- Covers the front edge of an 18 mm plywood shelf in a bar cabinet, and takes knocks from bottles.
- It must suit a fixed shelf, 421 mm wide, and a loose one, 417 mm wide. Both sit in a bay 421 mm wide.
- The loose shelf, with up to 10 kg on it, may be lifted by this edge.
- Datum: the shelf's lower front edge.
- Shut doors begin 27.8 mm ahead of it.
- The loose shelf's support pins are centred 13 mm behind it. Their collars are 7 mm across and reach 2 mm below the shelf's underside.
- Nothing may stand above the shelf's top face, 18 mm up.
- Two in each cabinet, 1,200 a year.

Solid oak takes knocks and can be moulded to one profile for both shelves. The piece stands 20 mm ahead of the shelf, which leaves 7.8 mm to the doors. It is 30 mm high, flush with the top face and 12 mm below the underside.

A rebate takes the shelf's edge, so a lip 8 mm deep and 12 mm thick runs underneath. When someone lifts the loose shelf by its front, this lip pushes up on the plywood, and the glue line isn't left to carry the load in shear alone. The lip stops 1.5 mm short of the pins' collars.

The length is 419.4 mm, 0.8 mm short of the bay at each end, so the loose shelf slides in without scraping. The moulding is crosscut, glued on, and lacquered with the shelf.

The model, in OpenSCAD:

```openscad
// Shelf nosing. Origin: the lower front edge of the shelf that lies in its rebate.

$fn = 96;

WIDTH = 910;
EASE = 0.8;
T = 18;
THICK = 25;
IN_X = WIDTH / 2 - THICK;
BAY_W = IN_X - T / 2;
NOSING_H = 30;
NOSING_D = 28;
NOSING_LAP = 8;

rotate([90, 0, 90])
    linear_extrude(height = BAY_W - 2 * EASE, center = true)
        polygon([
            [NOSING_LAP - NOSING_D, T - NOSING_H],
            [NOSING_LAP, T - NOSING_H],
            [NOSING_LAP, 0],
            [0, 0],
            [0, T],
            [NOSING_LAP - NOSING_D, T]
        ]);
```
